Sheets like this make up the core stack of a two-phase linear stepper motor. Datum: middle of the toothed edge; y along the travel, z away from the track, in mm.

- Track: steel teeth at 1.016 pitch, 0.045 from the stack; speed up to 2 m/s.
- A full step must be a quarter pitch, 0.254, without adjustment at assembly.
- Two magnets, 1 thick and 10 high, pass through the stack at y ±12.065, one for each phase.
- Each phase has one winding. Its legs, 1.85 wide and 6.8 high in 0.1 liners, lie 6.096 each side of the magnet and go in from the toothed edge.
- Housing pocket: 47.55 long, 12 high. Screws press on the stack's end at z 8.86.
- Stack width 34.2.
- Little flux may pass from one phase to the other.
- Need: 28,500 sheets a year.

At 2 m/s the flux alternates at 2000/1.016 = 1970 Hz, so the core is built of 0.35 mm electrical steel with bonding varnish. Ninety-five sheets give the width. The quantity justifies a die, and a single outline for all four cores lets that die fix the quarter-pitch stagger.

The sheet is 47.4 x 12 mm. Each core has two poles of five teeth, 6.5 pitches apart, so one pole meets teeth where the other meets grooves. Teeth are 0.38 mm at the tip and widen toward the root, which keeps saturation to the tips.

Winding slots are 2.16 x 7.3 mm. Closed nests, 1.14 x 10.1 mm, leave a glue line round the magnets. Bridges of 0.45 mm join the cores and saturate. Between the phases, a slot and a window leave only two such bridges; the clamping screws press between them. All slots have 0.2 mm punch radii.

CAD program (CadQuery, mm):

```python
"""Lamination."""

import math
import cadquery as cq

PITCH = 1.016
POLE_TEETH, POLE_TIP, SLIT_ANGLE = 5, 0.38, 55  # teeth widen toward their roots, so that only the tips saturate
PUNCH_R = 0.2  # at the root of every slit and slot
POLE_L = (POLE_TEETH - 1) * PITCH + POLE_TIP
POLE_STEP = 6.5 * PITCH  # one pole of a core meets teeth where the other meets grooves
CORE_STEP = 12 * PITCH  # the two cores of a phase are in step
PHASE_STEP = 23.75 * PITCH  # phase B is a quarter pitch off: 0.254 mm a full step
SHEET = 0.35
CORE_L, CORE_H = POLE_STEP + POLE_L, 12
STACK_L = round(PHASE_STEP + CORE_STEP + CORE_L, 1)
SLOT_W, SLOT_H = POLE_STEP - POLE_L, 7.3
MAGNET = (34, 1, 10)
BRIDGE = 0.45  # above and below each magnet, and above and below the window between the phases
PARTING_W, PARTING_H = PHASE_STEP - CORE_STEP - CORE_L, 6  # a slot, and a window over it, keep each phase's flux out of the other
PARTING_FROM, PARTING_TO = PARTING_H + BRIDGE, CORE_H - BRIDGE  # the window; the stack screws press between its two bridges
NEST_W, NEST_H = CORE_STEP - CORE_L, MAGNET[2] + 0.1  # a magnet's nest, with a glue line all round
NEST_Z = CORE_H - BRIDGE - NEST_H / 2
PHASE_Y = (-PHASE_STEP / 2, PHASE_STEP / 2)
CORE_Y = [phase + side * CORE_STEP / 2 for phase in PHASE_Y for side in (-1, 1)]
SLIT_Y = [core + side * POLE_STEP / 2 + (k - (POLE_TEETH - 2) / 2) * PITCH for core in CORE_Y for side in (-1, 1) for k in range(POLE_TEETH - 1)]
SLIT_HALF = (PITCH - POLE_TIP) / 2
SLIT_APEX = SLIT_HALF / math.tan(math.radians(SLIT_ANGLE / 2))
SLOTS = [*[(y, SLOT_W, SLOT_H) for y in CORE_Y], *[(y, NEST_W, NEST_Z - NEST_H / 2 - BRIDGE) for y in PHASE_Y], (0, PARTING_W, PARTING_H)]


def sheet_plane():
    return cq.Workplane("YZ", origin=(-SHEET / 2, 0, 0))


def rounded_rect(y, z, width, height):
    sketch = cq.Sketch().rect(width, height).vertices().fillet(PUNCH_R)
    return sketch.moved(cq.Location((y, z, 0)))


def punch(*sketches):
    return sheet_plane().placeSketch(*sketches).extrude(SHEET)


def stack():
    """Origin: the middle of its toothed face."""
    slit = (
        cq.Sketch()
        .polygon([(-SLIT_HALF, 0), (SLIT_HALF, 0), (0, SLIT_APEX), (-SLIT_HALF, 0)])
        .vertices(">Y")
        .fillet(PUNCH_R)
    )
    return (
        sheet_plane()
        .rect(STACK_L, CORE_H, centered=(True, False))
        .extrude(SHEET)
        .cut(punch(*[rounded_rect(y, 0, width, 2 * height) for y, width, height in SLOTS]))
        .cut(punch(*[slit.moved(cq.Location((y, 0, 0))) for y in SLIT_Y]))
        .cut(punch(rounded_rect(0, (PARTING_FROM + PARTING_TO) / 2, PARTING_W, PARTING_TO - PARTING_FROM)))
    )


lamination = stack().cut(punch(*[rounded_rect(y, NEST_Z, NEST_W, NEST_H) for y in PHASE_Y]))

result = lamination
```
